- Last gear of a small servo; it also carries the magnet that an angle sensor reads.
- Datum: rear face of the rear bearing's inner ring, 4.3 mm outside; distances run backward.
- Shaft: 2.98 mm with a flat 1.0 mm from its axis, ending at 3.5 mm.
- The bearing's housing has a 5.8 mm hole as far as 1.0 mm.
- Pinion: module 0.5, 18 teeth, 20 degrees, 12 mm from the shaft's axis, with teeth from 2.6 to 4.6 mm.
- Ratio 18:30.
- Magnet: 4 mm across and 2 mm thick, centred on the axis against the shaft's end.
- Torque 0.1 N m, 0.2 N m peak, both ways.
- Dry, closed housing. 3,000 a year.

The ratio and centres fix 30 teeth of module 0.5 on a 15 mm pitch circle. At peak the teeth carry 0.2 N m / 7.5 mm = 27 N. Over a 2 mm face that is about 75 MPa at the root, which free-cutting brass bears. Brass also turns, broaches and hobs cleanly, and 3,000 a year does not call for a mould or sinter tool.

A 5 mm hub reaches forward through the housing's hole with 0.4 mm to spare all round. Its last 0.4 mm narrows to 4.2 mm, so that it touches only the bearing's inner ring and sets the teeth in line with the pinion.

The bore is D-shaped, 3.04 mm with its flat at 1.02 mm. The flat carries the torque and the small gap takes adhesive. From behind, a 4.05 mm seat 1.1 mm deep centres the magnet and leaves 0.9 mm of it proud toward the sensor. The teeth are thinned by 0.05 mm for backlash.

The part in build123d (millimetres):

```python
"""Spur gear. Its axis is Z; the brief's datum lies at Z = -35.5, and backward is -Z."""

import math
from build123d import *

BOSS_DRAFT = 0.6
MODULE = 0.5
WHEEL_TEETH = 30
BACKLASH = 0.05
CHASSIS_FRONT = -26.5
BEARING_BORE = 3
BEARING_W = 3
BEARING_SPAN = 3
BEARING_SEAT = CHASSIS_FRONT - 2 * BEARING_W - BEARING_SPAN
GEAR_FRONT, GEAR_BACK, HUB_D, FLAT, GLUE_PLAY = -38.1, -40.1, 5, 1, 0.04  # FLAT: from the axis
MAGNET_SEAT = 4.05
SHAFT_END = -39


def slope(degrees):
    return math.tan(math.radians(degrees))


def outline(corners, inset=0.0, plane=Plane.XY):
    """A closed line through corners (x, y, radius), moved inward by inset."""
    points = [Vector(c[0], c[1]) for c in corners]
    before, after = points[-1:] + points[:-1], points[1:] + points[:1]
    hand = math.copysign(1, sum(a.cross(b).Z for a, b in zip(points, after)))
    arcs = []
    for last, here, following, corner in zip(before, points, after, corners):
        come, go = (here - last).normalized(), (following - here).normalized()
        turn = math.atan2(come.cross(go).Z, come.dot(go))
        left = Vector(0, 0, 1).cross((come + go).normalized())
        tip = here + left * (hand * inset / math.cos(turn / 2))
        r = max(corner[2] - inset * hand * math.copysign(1, turn), 0.1) if len(corner) > 2 else 0
        reach, rise = r * abs(math.tan(turn / 2)), math.copysign(r / math.cos(turn / 2) - r, turn)
        arcs.append([plane.from_local_coords(p) for p in (tip - come * reach, tip + left * rise, tip + go * reach)])
    edges = []
    for arc, following in zip(arcs, arcs[1:] + arcs[:1]):
        if arc[0] != arc[2]:
            edges.append(Edge.make_three_point_arc(*arc))
        edges.append(Edge.make_line(arc[2], following[0]))
    return Wire(edges)


def post(x, y, z0, z1, d, draft=BOSS_DRAFT):
    """A round boss or core pin that is d across at z0 and narrows toward z1."""
    foot, h = Plane((x, y, z0), x_dir=(1, 0, 0), z_dir=(0, 0, z1 - z0)), abs(z1 - z0)
    return Solid.make_cone(d / 2, d / 2 - h * slope(draft), h, foot) if draft else Solid.make_cylinder(d / 2, h, foot)


def profile(points):
    """A half section (radius, height) to revolve about Z."""
    return Face(outline(points, 0, Plane.XZ))


def gear_face(module, teeth, backlash, z):
    """An involute spur gear, 20 degrees, with a tooth on +X."""
    pitch_r = module * teeth / 2
    base_r, tip_r, root_r = pitch_r * math.cos(math.radians(20)), pitch_r + module, pitch_r - 1.25 * module
    involute = lambda r: math.tan(math.acos(min(base_r / r, 1))) - math.acos(min(base_r / r, 1))
    half = lambda r: (math.pi * module / 2 - backlash) / (2 * pitch_r) + involute(pitch_r) - involute(r)
    edges = []
    for k in range(teeth):
        at = lambda r, side, k=k: Vector(r * math.cos(a := 2 * math.pi * k / teeth + side * half(r)), r * math.sin(a), z)
        edges += [Edge.make_three_point_arc(at(root_r, -1), at(pitch_r, -1), at(tip_r, -1)), Edge.make_line(at(tip_r, -1), at(tip_r, 1)),
                  Edge.make_three_point_arc(at(tip_r, 1), at(pitch_r, 1), at(root_r, 1)), Edge.make_line(at(root_r, 1), at(root_r, -1, k + 1))]
    return Face(Wire(edges))


def d_face(d, flat, z):
    """The section of a shaft with a flat toward +X."""
    y = math.sqrt(d * d / 4 - flat * flat)
    return Face(Wire([Edge.make_three_point_arc((flat, y, z), (-d / 2, 0, z), (flat, -y, z)), Edge.make_line((flat, -y, z), (flat, y, z))]))


WHEEL_HUB = [(2.1, BEARING_SEAT), (2.1, BEARING_SEAT - 0.4), (HUB_D / 2, BEARING_SEAT - 0.4), (HUB_D / 2, GEAR_FRONT)]
D_BORE = (BEARING_BORE + GLUE_PLAY, FLAT + GLUE_PLAY / 2)

with BuildPart() as wheel:
    extrude(gear_face(MODULE, WHEEL_TEETH, BACKLASH, GEAR_BACK), GEAR_FRONT - GEAR_BACK, dir=(0, 0, 1))
    revolve(profile([(0, BEARING_SEAT), *WHEEL_HUB, (0, GEAR_FRONT)]), Axis.Z)
    extrude(d_face(*D_BORE, GEAR_BACK), 6, dir=(0, 0, 1), mode=Mode.SUBTRACT)
    add(post(0, 0, GEAR_BACK, SHAFT_END, MAGNET_SEAT, 0), mode=Mode.SUBTRACT)

result = wheel.part
```
